A 150 g laser scanner stands on four upright posts inside a robot's base and needs a level seat on top of them. From the scanner's axis, the posts' M4 threads form a rectangle 76 mm across by 44 mm fore and aft; each post is a hexagon 7 mm across its flats. The scanner's base is 56 mm square, with M3 threads in its underside on a 43 mm square.

For service the whole stack drops through an opening 92 mm wide that ends 32 mm ahead of the axis. Air drawn from the dining room passes it. 1,500 plates are needed yearly.

The two hole patterns and the opening leave a narrow band of sizes. A plate of 88 × 58 mm covers the scanner's base with 1 mm to spare fore and aft, leaves 6 mm from the post holes' centres to the side edges, and passes the opening with 2 mm on each side and 3 mm in front.

The load is 1.5 N, so strength decides nothing. I want a flat seat that needs no finishing. Aluminium 5052, 3 mm thick, stays flat when laser-cut and can be left bare in room air.

All screws go through clearance holes into threads that the posts and the scanner already have: 4.5 mm for M4 and 3.4 mm for M3. Nothing is tapped. The corners have a 5 mm radius, so they do not catch while the stack is lowered.

The model, in FreeCAD:

```python
"""Lidar plate."""

import FreeCAD as App
import Part
from FreeCAD import Vector

PLATE = 5
LIDAR_BASE = 56
LIDAR_POSTS = (76, 44)
LIDAR_SCREWS = 43
LIDAR_PLATE_T = 3


def bores(points, d, depth=PLATE, z=0):
    """Upright holes; a tapped hole is drawn at its major diameter."""
    return [Part.makeCylinder(d / 2, depth, Vector(x, y, z)) for x, y in points]


def around(centres, dx, dy):
    """A rectangular pattern about each centre; a pitch of 0 leaves a single row."""
    return [(x + i, y + j) for x, y in centres for i in sorted({-dx / 2, dx / 2}) for j in sorted({-dy / 2, dy / 2})]


length, width = LIDAR_POSTS[0] + 12, LIDAR_BASE + 2
plate = Part.makeBox(length, width, LIDAR_PLATE_T, Vector(-length / 2, -width / 2, 0))
corners = [e for e in plate.Edges if abs(e.BoundBox.ZLength - LIDAR_PLATE_T) < 0.01]
plate = plate.makeFillet(5, corners)
for pitch, d in ((LIDAR_POSTS, 4.5), ((LIDAR_SCREWS, LIDAR_SCREWS), 3.4)):
    plate = plate.cut(bores(around([(0, 0)], *pitch), d))

result = plate
Part.show(result)
```
